This nut holds the crank arm of a fishing reel on its shaft and covers the shaft's end, where fingers and loose line pass.

- Shaft end: M7 × 0.75, standing 4.0 mm out of the arm. Two flats 4 mm across leave thread on only part of its round.
- Lock plate: 0.46 mm thick, lying on the arm, with a twelve-point hole for a 10 mm hexagon. It must be able to drop over the fitted nut.
- Owners use a 10 mm spanner.
- A 100 N push on a knob, 18.8 mm above the arm, tries to tilt the arm, 2.66 mm thick, about the edge of a shaft shoulder 6 mm wide beneath it.
- Wet hands, splash, and in plain view.
- 200,000 a year.

A closed cap keeps line and skin off the thread, and cold forming makes it with little waste. Brass C260 is ductile enough for that; 5 µm of nickel protects it and gives the finish.

The hexagon is 10 mm across flats and 3.8 mm high, so plenty is left for a spanner above the lock plate. The crown is 9 mm across, inside the flats, so the plate drops over it.

The thread is 4.8 mm deep, more than the shaft's 4.0 mm, so the nut seats on the arm before the shaft bottoms. The hole goes on to 6 mm for the tap's lead.

The flats leave 39% of the shaft's thread. Tilting gives 100 × 21.5 / 3 = 717 N on it. Over roughly 24 mm² of remaining thread that is about 30 MPa, which brass carries easily.

The part in FreeCAD (millimetres):

```python
"""Crank nut."""

from math import cos, pi, sin

import FreeCAD as App
import Part
from FreeCAD import Vector

TAP_DRILL = 0.7
TIP_D = 7
NUT_AF, NUT_HEX, NUT_CROWN_D, NUT_H, NUT_THREAD, NUT_HOLE = 10, 3.8, 9, 6.8, 4.8, 6


def turned(profile):
    """A piece of revolution from (diameter, z) corners."""
    points = [Vector(d / 2, 0, z) for d, z in profile]
    face = Part.Face(Part.makePolygon(points + points[:1]))
    return face.revolve(Vector(0, 0, 0), Vector(0, 0, 1), 360)


corners = NUT_AF / cos(pi / 6)


def crank_nut_profile():
    # the chamfer cone meets the hexagon's corners 0.6 below NUT_HEX and runs on down to z = 0
    cone_d = NUT_CROWN_D + (corners - NUT_CROWN_D) * NUT_HEX / 0.6
    return [(TIP_D - TAP_DRILL, 0), (cone_d, 0), (NUT_CROWN_D, NUT_HEX), (NUT_CROWN_D, NUT_H - 1), (NUT_CROWN_D - 0.5, NUT_H - 0.3),
            (NUT_CROWN_D - 2, NUT_H), (0, NUT_H), (0, NUT_HOLE), (TIP_D - TAP_DRILL, NUT_HOLE)]


hex_points = [Vector(corners / 2 * cos(i * pi / 3), corners / 2 * sin(i * pi / 3), 0) for i in range(6)]
hexagon = Part.Face(Part.makePolygon(hex_points + hex_points[:1])).extrude(Vector(0, 0, NUT_H))
thread = Part.makeCylinder(TIP_D / 2, NUT_THREAD)

result = turned(crank_nut_profile()).common(hexagon).cut(thread).removeSplitter()
Part.show(result)
```
